Middle bone of a prosthetic finger. Datum: its inner joint, y toward the back of the finger, z toward the tip.
- First segment: fork 9 mm wide inside, ears of 6.5 mm radius, 2 mm pin held in the ears. The joint bends 0 to 104° toward the palm.
- Straight stop in that fork: a face at y = 0, from z = −3.4 to −8.6, on both sides of the middle plane.
- Driving link, 1.5 mm thick, pinned at y = 2.25, z = −3.9; it pushes with up to 190 N.
- A second link, 1.5 mm thick, runs through to the fingertip. Its 2 mm pin crosses the first segment and at full bend lies at y = −1.6, z = 4.2.
- Fingertip: joint at z = 25, tongue 8.4 mm wide.
- All pins are 2 mm, with a knurl of 2.12 mm at one end that holds them in the plastic. The driving link's pin is 8 mm long.
- Fingers stand 20 mm apart.
- Make 60 a year.

Two links and three pins have to pass through a piece the size of a finger bone, so it is mostly slots. It is printed in PETG, solid, lying on its back. The layers then run along the finger, and bending doesn't pull them apart.

The inner end is a tongue 8.4 mm wide, 0.3 mm clear of the fork on each side, with a 2.2 mm lane for the links. The driving link's pin is 8 mm long, so it bears on 5.8 mm: 190 N / (2 × 5.8) is 16 MPa, which PETG carries. Behind the joint a tail runs back to z = −6.2 and lands on the stop face when the finger is straight. A hollow of 1.4 mm radius clears the second link's pin at full bend.

The outer end is a 9 mm fork in a body 14.4 mm wide, which leaves ears of 2.7 mm. Holes are reamed: 2.07 mm where a pin must turn, 1.98 mm where it must hold.

CAD program (CadQuery, mm):

```python
"""Finger middle segment."""

import math
import cadquery as cq

TIGHT = 1.98
FREE = 2.07
GAP = 0.3
SEAT_PIN = (5, 125)
MIDDLE_PIN = (4.5, -150)
FIRST_PIN = (4.5, 125)
KNUCKLE_RANGE = 90  # the linkage runs so far; an empty fist closes on the palm at about 76
FIRST_EAR_R = 6.5
MIDDLE_EAR_R = 5.2
TAIL = 6.2
LANE = 2.2

first, length = 38, 25  # lengths of the first and middle segments
tongue = 8.4
width, volar, dorsal, radius = 14.4, 6.6, 7, 5.6  # width, depth toward the palm, depth toward the back, corner radius
scoop = 11.5  # at the end of the segment
EDGE = 0.4  # lead-in of the pin holes, and flare of the fork's mouth on each side


def polar(radius, angle, about=(0, 0)):
    return about[0] - radius * math.sin(math.radians(angle)), about[1] + radius * math.cos(math.radians(angle))


def crank_angle(pin, length, pivot, radius, side):
    """The angle of a crank about pivot whose end lies length away from pin."""
    far = math.dist(pin, pivot)
    toward = math.degrees(math.atan2(pivot[0] - pin[0], pin[1] - pivot[1]))
    return toward + side * math.degrees(math.acos((radius ** 2 + far ** 2 - length ** 2) / (2 * radius * far)))


def link_length(span, root, end):
    return math.dist(polar(*root), polar(*end, (0, span)))


def linked_angle(span, root, end, angle):
    """How far a crossed link bends the next joint when this one is bent by angle."""
    turned = crank_angle(polar(root[0], root[1] - angle), link_length(span, root, end), (0, span), end[0], 1)
    return (turned - end[1] + 180) % 360 - 180


def belt(plane, *wheels):
    """The outline that runs counter-clockwise round circles (u, v, radius): a negative radius is a hollow, none a sharp corner."""
    wheels = [(w[0], w[1], w[2] if len(w) > 2 else 0) for w in wheels]
    runs = []
    for (ax, ay, ra), (bx, by, rb) in zip(wheels, wheels[1:] + wheels[:1]):
        out = math.atan2(by - ay, bx - ax) - math.acos((ra - rb) / math.hypot(bx - ax, by - ay))
        u, v = math.cos(out), math.sin(out)
        runs.append(((ax + u * ra, ay + v * ra), (bx + u * rb, by + v * rb)))
    outline = plane.moveTo(*runs[0][0])
    for (_, end), (onward, _) in zip(runs, runs[1:] + runs[:1]):
        outline = outline.lineTo(*end)
        if math.dist(end, onward) > 1e-6:
            outline = outline.tangentArcPoint(onward, relative=False)
    return outline.close()


def cross_hole(body, diameter, width, point):
    """A pin hole across a piece of that width, with a lead-in on the side where the pin goes in."""
    side = cq.Workplane("YZ", origin=(width / 2, 0, 0))
    return body.copyWorkplane(side).pushPoints([point]).cskHole(diameter, diameter + 2 * EDGE, 90)


fork, link_pin = tongue + 2 * GAP, polar(*MIDDLE_PIN)
closed = polar(FIRST_PIN[0], FIRST_PIN[1] - linked_angle(first, SEAT_PIN, MIDDLE_PIN, KNUCKLE_RANGE))

barrel = (
    cq.Workplane(origin=(0, -volar, -8))
    .box(width, volar + dorsal, length + 16, centered=(True, False, False))
    .edges("|Z")
    .fillet(radius)
)
profile = belt(
    cq.Workplane("YZ"),
    (*link_pin, 2.3),
    (9, 2),
    (9, length - 12),
    (0, length, MIDDLE_EAR_R),
    (-9, length - 10),
    (-9, 7.4),
    (*closed, -1.4),
    (0, 0, 2.8),
    (0, -3),
    (0, -TAIL),
).extrude(15, both=True)
segment = barrel.intersect(profile)

# Cuts the root back to its tongue, clear of the fork before it
shoulder = belt(
    cq.Workplane("YZ", origin=(tongue / 2, 0, 0)),
    (-10, -10),
    (10, -10),
    (10, FIRST_EAR_R - 3),
    (0, 0, FIRST_EAR_R + 0.4),
    (-10, FIRST_EAR_R + 3.8),
).extrude(10 - tongue / 2)
segment = segment.cut(shoulder).cut(shoulder.mirror("YZ"))

# lane of the links
segment = segment.cut(
    cq.Workplane(origin=(0, -5.1, -10)).box(LANE, 5.1 + 5.4, length + 10, centered=(True, False, False))
)
segment = segment.cut(cq.Workplane(origin=(0, 0, -10)).box(LANE, 10, 11, centered=(True, False, False)))

# fork at the end joint
segment = segment.cut(
    cq.Workplane(origin=(0, 0, length - 7.7)).box(fork, 20, 17.7, centered=(True, True, False))
)

# A U, seen from the palm, round at one end
segment = segment.cut(
    cq.Workplane(origin=(0, -10, length - scoop))
    .box(fork, 10, scoop, centered=(True, False, False))
    .edges("|Y and <Z")
    .fillet(fork / 2 - 0.3)
)

# Widens the fork toward its mouth
mouth = length + MIDDLE_EAR_R
segment = segment.cut(
    cq.Workplane("XZ")
    .polyline(
        [
            (-fork / 2, mouth - 1.5),
            (fork / 2, mouth - 1.5),
            (fork / 2 + EDGE, mouth),
            (-fork / 2 - EDGE, mouth),
        ]
    )
    .close()
    .extrude(15, both=True)
)

segment = cross_hole(segment, FREE, tongue, (0, 0))
segment = cross_hole(segment, TIGHT, tongue, link_pin)
segment = cross_hole(segment, TIGHT, width, (0, length))

result = segment
```
